At the top of each switchboard section, live main bars run behind the cable room. A trough's front plate parts the two, 430 mm behind the frame's front, but it ends 2,117 mm above the floor. Your part closes the rest, up to the roof, which lies on the frame at 2,198 mm.

On either side a depth rail runs through from front to rear. Both are channels of 2 mm sheet, from 2,118 to 2,198 mm high, with their open sides facing each other. Measured from the section's left, the left rail's web ends at 588 mm and its legs at 611 mm. The right rail's legs begin at 973 mm and its web at 996 mm. The open channels must be closed too. The right rail is put on after your part.

It carries no load but must stay put for the board's life, indoors. Quantity: 400 a year.

A plain plate between the rails would leave a hole of 23 × 76 mm inside each channel, straight into the room of the live bars. So the screen has an ear on each side that fills the channel. As the right rail comes last, both ears can be in one piece with the plate.

The plate is 362 mm wide between the rails' legs and 80 mm high. Each ear reaches 22.5 mm further and stops 0.5 mm short of the rail's web and of its lower leg. At the top it leaves 2.5 mm, because it has to begin below the bend.

That bend is a 25 mm flange along the upper edge, pointing forward. It stiffens the plate and gives the roof a face to lie on instead of a 2 mm edge.

The screen is laser-cut and folded from 2 mm DC01 steel like the rails, so that it can be welded to them and powder-coated with the frame.

The part in CadQuery (millimetres):

```python
"""Cable screen.

x runs from the section's left, y down from the middle of the screen's height, z back from its rear face.
"""

import cadquery as cq

WIDTH = 1000
SHEET = 2
POST_LEG = 25
RAIL_WEB = 80
LEFT_WEB, MID_WEB = SHEET + POST_LEG, 586
RIGHT_WEB = WIDTH - LEFT_WEB
SCREEN_GAP = 0.5  # from the ears to the rails' webs and lower legs, and to the bend

x0 = MID_WEB + POST_LEG
x1 = RIGHT_WEB

reach, height = POST_LEG - SHEET - SCREEN_GAP, RAIL_WEB - 2 * (SHEET + SCREEN_GAP)
outer = 2 * SHEET  # outside radius of the bend

# The sheet with its flange along the edge at low y, which is the upper one in the board
pan = (
    cq.Workplane("YZ", origin=(x0, 0, 0))
    .moveTo(RAIL_WEB / 2, 0)
    .lineTo(outer - RAIL_WEB / 2, 0)
    .tangentArcPoint((-outer, -outer))
    .lineTo(-RAIL_WEB / 2, -POST_LEG)
    .lineTo(SHEET - RAIL_WEB / 2, -POST_LEG)
    .lineTo(SHEET - RAIL_WEB / 2, -outer)
    .tangentArcPoint((SHEET, SHEET))
    .lineTo(RAIL_WEB / 2, -SHEET)
    .close()
    .extrude(x1 - x0)
)

# The ears, one across each end of the sheet
ear_low, ear_high = 2 * SHEET - RAIL_WEB / 2 + SCREEN_GAP, height / 2
ears = (
    cq.Workplane("XY")
    .pushPoints([(x, (ear_low + ear_high) / 2) for x in (x0, x1)])
    .rect(2 * reach, ear_high - ear_low)
    .extrude(-SHEET)
    .edges("|Z")
    .fillet(SHEET)
)

result = pan.union(ears)
```
